This shell is the waist of a white reception robot, between skirt and chest.

Heights are from the floor; x is from the wheel axle, ahead negative; y from the midplane.

- Outside it follows a given surface: 259 × 322 mm at the waist seam (725), 246 wide at 900. It ends at 1,000, where the chest shell is bonded on.
- The chest has four pegs, 3 mm across and 3 long, in the middle of the joint's wall, up to 219 mm from the front right one. Shrinkage may differ by 0.5%.
- Waist plate: top at 728, 6.6 mm holes at x = -50, y = ±138 and x = -140, y = ±118. The shell is lowered onto it, and no screw can be reached there. The chest shell is screwed to the frame and holds it down.
- Three buttons with 16 mm barrels: stop at 760 in the middle of the back, power at 761 on the left of the back, brake release at 761 in the right flank.
- A back panel, 4 mm thick, closes an opening from 792 upward. Magnets, 8 × 3, hold it at 830, y = ±108, where it bears on 12 mm pads that reach 6.5 mm below the skin.

The waist carries little but itself and a pushing hand, yet it has lugs inside, wells outside and a big opening. PA12 powder printing makes all that in one piece, with a 4 mm wall.

Four lugs, 10 mm high, reach in from the wall and end in 6 mm pegs that drop into the waist plate. They locate the shell without screws.

Round the panel's opening the wall is 7.5 mm thick, and the ledge is sunk 4.4 mm, so the panel clears it by 0.4 mm. Lugs on the ledge hold the magnets and carry the panel's pads, which keep it level with the skin.

The bonded edge is also 7.5 mm. The front right socket is round; the other three are slots that point at it, the longest 3.3 × 5.5 mm. The slots are centred on their pegs, and 0.5% of 219 mm is 1.1 mm, which may go either way. So each slot is longer than wide by 1% of its distance, and the longest gives its peg 1.25 mm either way. With 0.5% it would be 4.4 mm long and give only 0.7 mm. Each button has its own well, so the two push buttons lie just below the skin, where a flat surface can't press them. A groove, 0.8 mm wide and deep, draws an arch on the belly.

The model, in CadQuery:

```python
"""Torso lower."""

import math
import cadquery as cq

SIDES = (-1, 1)  # left, right
LEAD_IN = 0.5
BODY_ROWS = [
    (72, -266, 254, 244, 0.18), (150, -267, 251, 247, 0.18), (250, -267, 235, 247, 0.18), (350, -264, 208, 241, 0.18),
    (450, -258, 168, 229, 0.17), (550, -248, 120, 210, 0.17), (650, -235, 69, 184, 0.17), (725, -223, 36, 161, 0.16),
    (800, -209, 17, 139, 0.14), (875, -192, 23, 125, 0.10), (950, -170, 63, 125, 0.06), (1020, -144, 109, 147, 0.11),
    (1075, -118, 131, 176, 0.22), (1125, -83, 140, 199, 0.11), (1165, -47, 137, 191, -0.09), (1192, -4, 124, 145, -0.12),
    (1207, 30, 99, 102, 0), (1212, 52, 74, 70, 0)]
WAIST_Z = 725
TOP_Z = BODY_ROWS[-1][0]
WALL, THICK = 4, 7.5  # shell, and shell at laps and bonded joints
SEAM, LAP, LAP_PLAY, BORDER = 0.8, 8, 0.4, 12  # gap between shells; ledge under a cover, play above it, thick border beside it
TORSO_SPLIT = 1000
PEG_D, PEG_L, PEG_PLAY = 3, 3, 0.3  # pegs that locate the sections
PEG_DRIFT = 0.01  # sections shrink unlike, by up to 0.5% either way: a peg's slot is longer than wide by this share of its distance from the joint's round socket
LUG_D, LUG_H = 14, 10  # lugs on both sides of the waist plate
TORSO_LUGS, LUG_PEG = [(x, s * y) for x, y in ((-50, 138), (-140, 118)) for s in SIDES], (6, 5)  # their pegs stand in the plate: diameter, length
PAD_D, PAD_DEPTH = 12, 6.5  # pads on which the covers bear
PANEL_MAGNETS = (830, 108)
PANEL_EDGE = [(160, 1061), (110, 1059), (86, 1052), (63, 1036), (40, 1013), (12, 978), (-7, 942), (-23, 900), (-35, 840), (-36, 792)]
BELLY_ARCH = [(101, 720), (83, 781), (63, 847), (42, 902), (26, 942), (14, 966), (0, 975)]  # y, z of the seam line on the belly
STOP_AT, POWER_AT = (760, 0), (761, -121)  # height, y of the buttons
RELEASE_AT = (761, 146, -1)  # the brake release lies sunk in the right flank, under the hand that pushes the robot
STOP_WELL, POWER_WELL = (22.6, 4, 3), (18.6, 2.5, 4)  # diameter, depth, thickness of the floor
WAIST_T = 6
WAIST_TOP = WAIST_Z + WAIST_T / 2
BARREL = 16
MAGNET_T = 3
MAGNET_HOLE = 8.1


def sin(degrees):
    return math.sin(math.radians(degrees))


def cos(degrees):
    return math.cos(math.radians(degrees))


def rod(place, d, z0, z1):
    """A cylinder from z0 to z1 at the given place."""
    return cq.Workplane(place).workplane(offset=min(z0, z1)).circle(d / 2).extrude(abs(z1 - z0))


def faired(rows, count):
    """Rows at even steps on a fair curve through the given ones."""
    steps = [math.dist(a, b) for a, b in zip(rows, rows[1:])]
    rates = [[(v - u) / h for u, v in zip(a, b)] for a, b, h in zip(rows, rows[1:], steps)]
    slopes = [[(p * k + q * h) / (h + k) for p, q in zip(a, b)] for a, b, h, k in zip(rates, rates[1:], steps, steps[1:])]
    slopes = [[2 * r - s for r, s in zip(rates[0], slopes[0])], *slopes, [2 * r - s for r, s in zip(rates[-1], slopes[-1])]]
    out = []
    for i in range(count):
        s, k = i * sum(steps) / (count - 1), 0
        while k < len(steps) - 1 and s > steps[k]:
            s, k = s - steps[k], k + 1
        t, h = s / steps[k], steps[k]
        out.append(tuple((1 + 2 * t) * (1 - t) ** 2 * a + t * (1 - t) ** 2 * h * p + t * t * (3 - 2 * t) * b + t * t * (t - 1) * h * q
                         for a, b, p, q in zip(rows[k], rows[k + 1], slopes[k], slopes[k + 1])))
    return out


BODY_TABLE = faired(BODY_ROWS, 400)
BODY_LEVELS = [r[0] for r in BODY_TABLE]


def levels_below(z):
    """How many of the table's levels lie no higher than z."""
    return sum(level <= z for level in BODY_LEVELS)


def body_row(z, depth=0):
    """Front, back, half width and bluntness at a height, so deep under the outer face."""
    if depth:
        near = [(body_row(z + depth * sin(a)), depth * cos(a)) for a in range(-88, 89, 4)]
        return max(r[0] + e for r, e in near), min(r[1] - e for r, e in near), min(r[2] - e for r, e in near), body_row(z)[3]
    k = min(max(levels_below(z), 1), len(BODY_TABLE) - 1)
    a, b = BODY_TABLE[k - 1], BODY_TABLE[k]
    return [u + (v - u) * (z - a[0]) / (b[0] - a[0]) for u, v in zip(a[1:], b[1:])]


def egg_point(low, high, half, blunt, angle):
    """Along and across an egg-shaped outline from low to high; angle 0 is the blunt end."""
    return low + (high - low) * (1 + cos(angle) + blunt * sin(angle) ** 2) / 2, half * sin(angle)


def body_outline(z, depth):
    """The egg-shaped outline of the body at a height, so deep under the outer face."""
    row = body_row(z, depth)
    points = [cq.Vector(*egg_point(*row, angle), z) for angle in range(54, 414, 18)]
    return cq.Wire.assembleEdges([cq.Edge.makeSpline(points, periodic=True, parameters=list(range(len(points) + 1)))])


def torso_form(depth):
    """All that lies deeper than depth under the torso's outer face."""
    low, first = WAIST_Z + SEAM / 2, levels_below(WAIST_Z)
    levels = [low, *(BODY_LEVELS[first + (len(BODY_LEVELS) - 1 - first) * k // 19] for k in range(1, 20))]
    outlines = [body_outline(z - depth * ((z - low) / (TOP_Z - low)) ** 12, depth) for z in levels]
    return cq.Workplane(obj=cq.Solid.makeLoft(outlines))


def skin_at(z, y, way=1):
    """The place on the back (way 1) or the front (-1) of the body: z points out of it, y up along it."""
    def x(z, y):
        row = body_row(z)
        return egg_point(*row, 90 - way * (90 - math.degrees(math.asin(y / row[2]))))[0]
    out = cq.Vector(1, (x(z, y - 1) - x(z, y + 1)) / 2, (x(z - 2, y) - x(z + 2, y)) / 4) * way
    return cq.Plane(cq.Vector(x(z, y), y, z), cq.Vector(0, 0, 1).cross(out), out)


def beside(points, gap):
    """A line that runs gap to the right of the given one."""
    ways = [(cq.Vector(points[min(k + 1, len(points) - 1)]) - cq.Vector(points[max(k - 1, 0)])).normalized() for k in range(len(points))]
    return [(p[0] + way.y * gap, p[1] - way.x * gap) for p, way in zip(points, ways)]


def panel_zone(gap):
    """The back panel's outline seen from the side, grown by gap."""
    edge, bottom = beside(PANEL_EDGE, gap), PANEL_EDGE[-1][1] - gap
    edge[-1] = (edge[-1][0], bottom)
    corner = (edge[0][0], bottom)
    curve = cq.Edge.makeSpline([cq.Vector(*p) for p in edge])

    # the lower corner is rounded: find where its arc leaves the curve
    r = 12 + gap
    start, end = curve.paramAt(0), curve.paramAt(1)
    above, under = (start + end) / 2, end
    for _ in range(60):
        u = (above + under) / 2
        point, way = curve.positionAt(u, mode="parameter"), curve.tangentAt(u, mode="parameter")
        inward = cq.Vector(-way.y, way.x, 0)
        center = point + inward * r
        if center.y > bottom + r:
            above = u
        else:
            under = u
    middle = center - (inward + cq.Vector(0, 1, 0)).normalized() * r
    foot = (center.x, bottom)

    outline = (
        cq.Sketch()
        .edge(curve.trim(start, u))
        .arc((point.x, point.y), (middle.x, middle.y), foot)
        .segment(foot, corner)
        .segment(corner, edge[0])
        .assemble()
    )
    return cq.Workplane("XZ", origin=(0, 300, 0)).placeSketch(outline).extrude(600)


def below(z):
    return cq.Workplane("XY").box(600, 600, z, centered=(True, True, False))


BUTTON_WELLS = [(skin_at(*STOP_AT), *STOP_WELL), (skin_at(*POWER_AT), *POWER_WELL), (skin_at(*RELEASE_AT), *POWER_WELL)]


def lugs(points, z0, z1, reach=50):
    """Round-ended lugs that reach from the wall to the points."""
    front, back = body_row(z1)[:2]
    part = cq.Workplane("XY")
    for x, y in points:
        way = cq.Vector(x - (front + back) / 2, y, 0)
        lug = (
            cq.Workplane(cq.Plane(cq.Vector(x, y, z0), way, cq.Vector(0, 0, 1)))
            .center(reach / 2, 0)
            .slot2D(reach + LUG_D, LUG_D)
            .extrude(z1 - z0)
        )
        part = part.union(lug)
    return part.intersect(torso_form(WALL / 2))


def catch_lug(place, s):
    """A lug that reaches from a ledge, which lies sideways of the place, to under the pad of a cover."""
    r = PAD_D / 2 + 1
    return (
        cq.Workplane(place)
        .workplane(offset=-PAD_DEPTH - 7)
        .moveTo(0, -r)
        .lineTo(s * 20, -r)
        .lineTo(s * 20, r)
        .lineTo(0, r)
        .threePointArc((-s * r, 0), (0, -r))
        .close()
        .extrude(7)
    )


def belly_line():
    """A strip as wide as a seam along the belly's arch, as deep as it is wide."""
    points = BELLY_ARCH + [(-y, z) for y, z in BELLY_ARCH[-2::-1]]
    inner, outer = beside(points, -SEAM / 2), beside(points, SEAM / 2)
    strip = (
        cq.Sketch()
        .spline(inner)
        .spline(outer)
        .segment(inner[0], outer[0])
        .segment(inner[-1], outer[-1])
        .assemble()
    )
    return cq.Workplane("YZ", origin=(-250, 0, 0)).placeSketch(strip).extrude(130).cut(torso_form(SEAM))


# the shell, with a ledge under the back panel and thick borders beside it and at the joint
shell = (
    torso_form(0)
    .intersect(below(TORSO_SPLIT), clean=False)
    .cut(panel_zone(-LAP), clean=False)
    .cut(belly_line(), clean=False)
    .cut(panel_zone(SEAM / 2).cut(torso_form(WALL + LAP_PLAY), clean=False), clean=False)
    .cut(torso_form(THICK), clean=False)
    .cut(
        torso_form(WALL)
        .intersect(below(TORSO_SPLIT - BORDER / 2), clean=False)
        .cut(panel_zone(BORDER), clean=False),
        clean=False,
    )
)

# seats of the buttons
for at, d, depth, floor in BUTTON_WELLS:
    shell = shell.union(rod(at, d + 7, -3, -depth - floor), clean=False)

# feet on the waist plate
feet = (
    cq.Workplane("XY", origin=(0, 0, WAIST_TOP - LUG_PEG[1]))
    .pushPoints(TORSO_LUGS)
    .circle(LUG_PEG[0] / 2)
    .extrude(LUG_PEG[1] + 1)
    .faces("<Z")
    .edges()
    .chamfer(1)
    .union(lugs(TORSO_LUGS, WAIST_TOP, WAIST_TOP + LUG_H))
)
shell = shell.union(feet, clean=False)

# catches of the back panel
z, y = PANEL_MAGNETS
catches = [(skin_at(z, s * y), s) for s in SIDES]
for at, s in catches:
    shell = shell.union(catch_lug(at, s), clean=False)

# holes for the buttons and the magnets
for at, d, depth, _ in BUTTON_WELLS:
    shell = shell.cut(rod(at, d, 3, -depth).union(rod(at, BARREL + 0.2, 0, -10)), clean=False)
for at, _ in catches:
    pocket = rod(at, PAD_D + 2, 0, -PAD_DEPTH).union(rod(at, MAGNET_HOLE, -PAD_DEPTH + 1, -PAD_DEPTH - MAGNET_T))
    shell = shell.cut(pocket, clean=False)

# the sockets of the bonded joint: a round one for its datum peg, and for the others slots that point at it
TORSO_PEGS = [egg_point(*body_row(TORSO_SPLIT - PEG_L / 2, THICK / 2), angle) for angle in (100, 150, 210, 260)]
datum = TORSO_PEGS[1]
for x, y in TORSO_PEGS:
    socket = cq.Workplane("XY", origin=(x, y, TORSO_SPLIT - PEG_L - PEG_PLAY))
    if (x, y) == datum:
        socket = socket.circle((PEG_D + PEG_PLAY) / 2)
    else:
        drift = round(PEG_DRIFT * math.dist((x, y), datum), 1)
        turn = math.degrees(math.atan2(datum[1] - y, datum[0] - x))
        socket = socket.slot2D(drift + PEG_D + PEG_PLAY, PEG_D + PEG_PLAY, turn)
    shell = shell.cut(socket.extrude(PEG_L + LEAD_IN + PEG_PLAY), clean=False)

result = shell
```
